Each arm of a quadcopter plugs into the body by hand, and this part is the arm's half of the joint. Measured from the body socket's end face, the socket has a 54 mm bore 29.5 mm deep, a mouth 56.3 mm wide and 2.4 mm deep for a 53 x 1.5 mm O-ring, and a 3 mm pin 15 mm inside that stands 2.1 mm into the bore. An M62 ring nut with a 54.6 mm lip pulls the arm in, its lip bearing 2.5 mm outside the face. Outward from 5.5 mm comes the 40 mm arm tube, and four M4 screws at 45° to the pin, 24 mm out, hold tube and outer cover. A 24 x 11 mm connector sits inside the tip with its leads running into the tube; the rotor lifts 41 N at 260 mm in rain, and 400 are needed yearly.

Fit and roundness decide this piece, so it is turned from 7075-T6 tube in two chuckings, then slotted, drilled and anodised.

The nose is 53.94 mm across and enters 29 mm. A 59 mm shoulder, 2.5 mm thick, seats on the socket's face, and the nut's lip pulls on its back. The neck behind has a 1 mm wall, where 41 N x 257 mm makes only 5 MPa, so the hollow can be 52 mm wide for the connector.

A 3.1 mm slot takes the pin. It flares to 6 mm at the tip to find it, and ends before the O-ring's place, so the ring always runs on a whole surface. The ring is squeezed into 1.18 mm, about a fifth of its cord.

The tube slides 34.5 mm into a 40.3 mm sleeve, which leaves room for adhesive, and stops on a thin web. The sleeve is only 1.15 mm thick, so an 8 mm wide band thickens it to 4 mm where the M4 threads are.

The model, in FreeCAD:

```python
"""Spigot. z runs outward along the arm, and the socket's end face lies at z = 10; stations are distances from the craft's centre."""

import math
import FreeCAD as App
import Part
from FreeCAD import Vector

DIAGONALS = (45, 135, 225, 315)  # four screws round an axis
STUB_END = 270
JOINT_D, JOINT_PLAY = 54, 0.06  # H8/f7
SOCKET_TO = 280
KEY_AT = 265
KEY_D = 3
KEY_SLOT = 3.1
KEY_FLARE = (6, 3)
SPIGOT_FROM, SPIGOT_BORE, SHOULDER_D, SHOULDER_TO, NECK_D = 251, 52, 59, 282.5, 54
BAND_D, BAND_W, SLEEVE_D, SPIGOT_TO, WEB, WEB_BORE = 48.2, 8, 42.6, 320, 2, 37
CUFF_FROM = 285.5
CUFF_SCREW_AT = 304
TUBE_D = 40
TUBE_PLAY = 0.3  # in its sleeve: the drawn tube's tolerance and the bond line
LEAD_IN = 0.5


def polar(radius, angle):
    return radius * math.cos(math.radians(angle)), radius * math.sin(math.radians(angle))


def facing(point, way):
    """A place whose z axis points that way."""
    return App.Placement(point, App.Rotation(Vector(0, 0, 1), way))


def round_about(height, radius, angles=DIAGONALS):
    """Places round the z axis that face outward."""
    return [facing(Vector(*polar(radius, a), height), Vector(*polar(1, a), 0)) for a in angles]


def half_section(points):
    """The face of a turned piece, from (diameter, z) corners."""
    corners = [Vector(d / 2, 0, z) for d, z in points]
    return Part.Face(Part.makePolygon(corners + corners[:1]))


def station(s):
    return s - STUB_END


SOCKET_FACE = station(SOCKET_TO)
SPIGOT_TIP, SHOULDER, TUBE_SEAT, SPIGOT_END = map(station, (SPIGOT_FROM, SHOULDER_TO, CUFF_FROM, SPIGOT_TO))
BAND_BACK, BAND_FRONT = (station(CUFF_SCREW_AT) + j * BAND_W / 2 for j in (-1, 1))  # gives the cuff screws their thread
SPIGOT_D, SLEEVE_BORE, KEY_SLOT_L = JOINT_D - JOINT_PLAY, TUBE_D + TUBE_PLAY, KEY_AT + KEY_D + 1 - SPIGOT_FROM
SPIGOT_NOSE = [(SPIGOT_D - 0.6, SPIGOT_TIP), (SPIGOT_D, SPIGOT_TIP + 3 * LEAD_IN), (SPIGOT_D, SOCKET_FACE), (SHOULDER_D - LEAD_IN, SOCKET_FACE), (SHOULDER_D, SOCKET_FACE + LEAD_IN)]
SPIGOT_SLEEVE = [(SLEEVE_D, SPIGOT_END), (SLEEVE_D, BAND_FRONT + 1), (BAND_D, BAND_FRONT), (BAND_D, TUBE_SEAT), (NECK_D, TUBE_SEAT), (NECK_D, SHOULDER), (SHOULDER_D, SHOULDER)]
SPIGOT_TUBE_BORE = [(SLEEVE_BORE + LEAD_IN, SPIGOT_END), (SLEEVE_BORE, SPIGOT_END - LEAD_IN), (SLEEVE_BORE, TUBE_SEAT), (WEB_BORE, TUBE_SEAT), (WEB_BORE, TUBE_SEAT - WEB)]
WAIST_FROM = TUBE_SEAT + 1
SPIGOT_HOLLOW = [(SPIGOT_BORE, SPIGOT_TIP), (SPIGOT_BORE, TUBE_SEAT - WEB)]


def make_sleeve(bore, d, length):
    return Part.makeCylinder(d / 2, length).cut(Part.makeCylinder(bore / 2, length))


section = half_section(SPIGOT_NOSE + SPIGOT_SLEEVE[::-1] + SPIGOT_TUBE_BORE + SPIGOT_HOLLOW[::-1])
spigot = section.revolve(Vector(0, 0, 0), Vector(0, 0, 1), 360)

waist = make_sleeve(SLEEVE_D, NECK_D, BAND_BACK - WAIST_FROM)
spigot = spigot.cut(waist.translated(Vector(0, 0, WAIST_FROM)))

screw_hole = Part.makeCylinder(4 / 2, 10, Vector(0, 0, -5))  # M4
for place in round_about(station(CUFF_SCREW_AT), SLEEVE_BORE / 2):
    spigot = spigot.cut(screw_hole.transformed(place.toMatrix()))

# key slot, flared at the tip and round at its inner end
key_x = SPIGOT_D / 2 + 1
slot_end = SPIGOT_TIP + KEY_SLOT_L
flare_end = SPIGOT_TIP + KEY_FLARE[1]
sides = Part.makePolygon([
    Vector(key_x, -KEY_SLOT / 2, slot_end),
    Vector(key_x, -KEY_SLOT / 2, flare_end),
    Vector(key_x, -KEY_FLARE[0] / 2, SPIGOT_TIP),
    Vector(key_x, KEY_FLARE[0] / 2, SPIGOT_TIP),
    Vector(key_x, KEY_SLOT / 2, flare_end),
    Vector(key_x, KEY_SLOT / 2, slot_end),
])
round_end = Part.Arc(
    Vector(key_x, KEY_SLOT / 2, slot_end),
    Vector(key_x, 0, slot_end + KEY_SLOT / 2),
    Vector(key_x, -KEY_SLOT / 2, slot_end),
).toShape()
key_slot = Part.Face(Part.Wire(sides.Edges + [round_end])).extrude(Vector(-5, 0, 0))
spigot = spigot.cut(key_slot)

result = spigot.removeSplitter()
Part.show(result)
```
